Each chamber of our vacuum oven has a hand valve at the rear that lets it up to air when the power is off. This bracket holds that valve on the cold frame.

The frame's post has a front face 38.1 mm wide with 4 mm corner radii. The valve's axis runs front to rear, 38.4 mm to the left of the post's left face. Its hexagonal shoulder, 22 across flats, faces forward and must lie in the plane of the post's front face.

From the shoulder a neck runs 13 mm forward. It is threaded M16 x 1 and has two upright flats 14 mm apart. A lock nut 5 mm high and 22 across flats goes on it. People turn the knob two turns with their fingers, and the valve must not turn with it. Plan for 450 a year.

The valve must sit beside the post and resist the twist of the knob. A flat laser-cut blank of S235 does both, without a fold. Its rear face lies on the post's front and also takes the valve's shoulder, so one plane sets both.

The hole is 16.4 mm round with two flats 14.4 mm apart. The neck's own flats bear on them and stop the valve from turning, both when the knob is used and when the nut is tightened.

The plate is 4.76 mm thick. With the 5 mm nut it uses 9.8 mm of the 13 mm neck, so the nut's whole height is on the thread. At 36 mm wide it carries the nut's full face, which is 25.4 mm over its corners.

The lug laps the post by 25 mm. That leaves about 9 mm of flat tube beyond its end for a weld.

CAD program (FreeCAD, mm):

```python
"""Vent lug. About its hole, whose two flats keep the vent valve from turning; it is lap welded to the cabinet post's front at y = 0."""

import math

import FreeCAD as App
import Part
from FreeCAD import Vector

SKIN = 1.52
BEND_R = 2
TUBE = 38.1
HALF = 570
FRAME_X = HALF - SKIN
RAIL_X = FRAME_X - TUBE
AIR_VALVE_X = 492
AIR_NECK_D = 16
AIR_NECK_FLATS = 14
AIR_NECK_PLAY = 0.4
AIR_LUG_W, AIR_LUG_T, AIR_LUG_LAP = 36, 4.76, 25


def air_neck(play):
    r = (AIR_NECK_D + play) / 2
    x = (AIR_NECK_FLATS + play) / 2
    z = math.sqrt(r**2 - x**2)
    a, b, c, d = Vector(-x, 0, z), Vector(x, 0, z), Vector(x, 0, -z), Vector(-x, 0, -z)
    return Part.Face(Part.Wire([
        Part.Arc(a, Vector(0, 0, r), b).toShape(),
        Part.LineSegment(b, c).toShape(),
        Part.Arc(c, Vector(0, 0, -r), d).toShape(),
        Part.LineSegment(d, a).toShape(),
    ]))


w = AIR_LUG_W / 2
length = w + RAIL_X + AIR_LUG_LAP - AIR_VALVE_X
part = Part.makeBox(length, AIR_LUG_T, AIR_LUG_W, Vector(-w, -AIR_LUG_T, -w))
corners = [e for e in part.Edges if e.BoundBox.YLength > AIR_LUG_T / 2]
part = part.makeFillet(BEND_R, corners)
part = part.cut(air_neck(AIR_NECK_PLAY).extrude(Vector(0, -AIR_LUG_T, 0)))

result = part
Part.show(result)
```
